On each side of a gait trainer's pelvis unit, a carriage moves the leg's arm in or out to suit the patient's hips. You design the part that joins the arm to its guides and drive nut.

Datum: the guide blocks' mounting face, midway between the blocks.
- Two blocks, 48 mm above and below, each with four M5 threads, 6 mm deep, on a 32 mm square.
- Drive nut: M4 threads 15 mm inboard, at ±11 mm height.
- The arm's end, 22 wide × 50 mm high, lies in front, 18 mm outboard, with M8 threads at ±14 mm height.
- Travel is 70 mm. The part's side edges meet fixed stops 35 mm outboard and 105 mm inboard.
- The arm brings 1,000 N down, 460 N m of pitching and 80 N m of twist about its length.
- Room: 23 mm deep, 148 mm high.
- 200 a year.

The stops stand 140 mm apart and the travel is 70 mm, so the plate is 70 mm wide. At 142 mm high it covers both blocks. It is milled from 6061 plate, 18 mm thick, in two set-ups.

The pitching moment pulls on the blocks with 460 N m / 96 mm = 4.8 kN. The arm's pull enters at its upper screw, 34 mm below the middle of the upper block. There the plate bends most, with 4.8 kN × 34 mm = 163 N m. Screw holes and groove leave it a section modulus of about 2,700 mm³, so it sees about 60 MPa, a quarter of the 240 MPa at which 6061-T6 yields.

The arm sits in a groove 3 mm deep with 0.03 mm of play on each side, which keys it against the twist. Its two M8 screws come from the block side, with their heads sunk 8.5 mm so that they clear the face. The upper one takes about 11 kN, and 6.5 mm of metal stays under its head.

The block and nut screws go in from the front. Their counterbores leave 10.5 mm under the heads, so an M5 × 16 enters the 6 mm threads by 5.5 mm without bottoming.

The model, in build123d:

```python
"""Width slide."""

import math
from build123d import *

ARM_Y = 243
ARM_T = 22
WIDTH_RAIL_Z = 48
SLIDE_Y = 225
SLIDE_W = 70
SLIDE_HIGH = 71
SLIDE_T = 18
ARM_SEAT = 3
NUT_Y = 210


def grid(us, vs):
    return [(u, v) for u in us for v in vs]


def both(v):
    return (-v, v)


def shifted(spots, du, dv):
    return [(u + du, v + dv) for u, v in spots]


WIDTH_BLOCK_BOLTS = grid(both(16), both(16))
ARM_BOLTS = both(14)
NUT_BOLTS = both(11)
ADD = Mode.ADD
CUT = Mode.SUBTRACT


def level(axis, a, b):
    """The sketch plane from which an extrusion fills a to b."""
    return {"x": Plane.YZ.offset(min(a, b)), "y": Plane.XZ.offset(-max(a, b)), "z": Plane.XY.offset(min(a, b))}[axis]


def corner(before, at, after):
    """Start, middle and end of the arc that rounds a corner, and its turn in degrees (left is positive)."""
    a, p, b = (Vector(*q[:2]) for q in (before, at, after))
    coming, going, r = (p - a).normalized(), (b - p).normalized(), at[2] if len(at) > 2 else 0
    turn = math.atan2(coming.cross(going).Z, coming.dot(going))
    reach = r * math.tan(abs(turn) / 2)
    middle = p + (going - coming).normalized() * (r / math.cos(turn / 2) - r) if r else p
    return p - coming * reach, middle, p + going * reach, math.degrees(turn)


def outline(points):
    """The face inside corners (u, v) or (u, v, radius)."""
    arcs = [corner(points[k - 1], p, points[(k + 1) % len(points)]) for k, p in enumerate(points)]
    edges = []
    for last, (start, middle, end, _) in zip(arcs[-1:] + arcs, arcs):
        if (start - last[2]).length > 1e-6:
            edges.append(Edge.make_line(last[2], start))
        if (end - start).length > 1e-6:
            edges.append(Edge.make_three_point_arc(start, middle, end))
    return Face(Wire(edges))


def rectangle(us, vs, r=0):
    return [(us[0], vs[0], r), (us[1], vs[0], r), (us[1], vs[1], r), (us[0], vs[1], r)]


def prism(shape, a, b, axis="z", mode=ADD, taper=0):
    with BuildSketch(level(axis, a, b)) as sketch:
        add(outline(shape) if isinstance(shape, list) else shape)
    extrude(sketch.sketch, abs(b - a), taper=taper, mode=mode)


def block(xs, ys, zs, r=0, mode=ADD):
    prism(rectangle(xs, ys, r), *zs, mode=mode)


def boss(d, a, b, spots=((0, 0),), axis="z", mode=ADD):
    with BuildSketch(level(axis, a, b)) as sketch:
        with Locations(*spots):
            Circle(d / 2)
    extrude(sketch.sketch, abs(b - a), mode=mode)


def holes(d, a, b, spots=((0, 0),), axis="z"):
    boss(d, a, b, spots, axis, CUT)


CAP_HEAD = {3: 5.5, 4: 7, 5: 8.5, 6: 10, 8: 13, 10: 16}

with BuildPart() as part:
    prism(rectangle(both(SLIDE_W / 2), both(SLIDE_HIGH), 12), -SLIDE_T, 0, "x")
    for d, bolts in ((5, [p for z in both(WIDTH_RAIL_Z) for p in shifted(WIDTH_BLOCK_BOLTS, 0, z)]), (4, grid([SLIDE_Y - NUT_Y], NUT_BOLTS))):
        holes(d + 0.5, -SLIDE_T, 0, bolts, "x")
        holes(CAP_HEAD[d] + 1, -SLIDE_T, ARM_SEAT + 4.5 - SLIDE_T, bolts, "x")
    block((-SLIDE_T, ARM_SEAT - SLIDE_T), [SLIDE_Y - ARM_Y + y for y in both(ARM_T / 2 + 0.03)], both(SLIDE_HIGH), mode=CUT)  # keys the arm against twist
    holes(9, -SLIDE_T, 0, grid([SLIDE_Y - ARM_Y], ARM_BOLTS), "x")
    holes(14, -8.5, 0, grid([SLIDE_Y - ARM_Y], ARM_BOLTS), "x")

result = part.part
```
